Two plastic gears in a small servo turn one above the other, at different speeds, on a fixed pin. Datum: floor of the pin's lower seat, z up; mm.
- Lower seat in a plastic deck, z 0 to 3.1, where the pin must stay fast.
- Upper socket in a plastic cover, z 14.0 to 15.1, lowered over the free end.
- Seat, socket and gear bores will be sized to suit the pin; the gears run with 0.03 play.
- The slimmest gear has a root circle of 2.03 and needs at least 0.35 of wall round its bore.
- In a stall the gears push sideways with 46 N at z 11.7 and 22 N at z 7.75, about 50° apart round the axis.
- Up to about 5,200 rpm, greased, damp air.
- 100,000 a year.

Bending sets the thickness, and the slim gear limits it. With 0.35 mm of wall and 0.03 mm of play, the pin can be 1.3 mm at most. I choose 1.2 mm, which leaves that gear 0.4 mm.

Between supports at z 3.1 and 14.0, the two forces, added as if in line, give at most 105 N mm at z 11.7. The section modulus is π × 1.2³ / 32 = 0.17 mm³, so the stress is 620 MPa. That calls for hardened steel. Stainless 420 hardens and also resists damp air.

The pin is 15 mm long. It stands on the seat's floor and reaches 1 mm into the socket, with 0.1 mm left above it.

The blank is cut from wire and its ends are formed by heading; it is then hardened and ground. Grinding gives the gears a smooth track and holds the small running play. Both ends have 0.15 mm chamfers, which lead the pin into its seat, and the gears and cover over it.

CAD program (build123d, mm):

```python
"""Middle pin."""

from build123d import *

FINE_LEAD_IN = 0.15
MIDDLE_PIN_D = 1.2
MIDDLE_PIN_L = 15


def side_view(*corners):
    """An outline in the XZ plane from corners (x, z) or (x, z, radius)."""
    with BuildSketch(Plane.XZ) as view:
        with BuildLine():
            Polyline(*[c[:2] for c in corners], close=True)
        make_face()
        for x, z, radius in (c for c in corners if len(c) == 3):
            fillet(view.vertices().sort_by_distance((x, z, 0))[0], radius)
    return view.sketch


d = MIDDLE_PIN_D
length = MIDDLE_PIN_L

r, c = d / 2, FINE_LEAD_IN
with BuildPart() as rod:
    revolve(side_view((0, 0), (r - c, 0), (r, c), (r, length - c), (r - c, length), (0, length)), Axis.Z)

result = rod.part
```
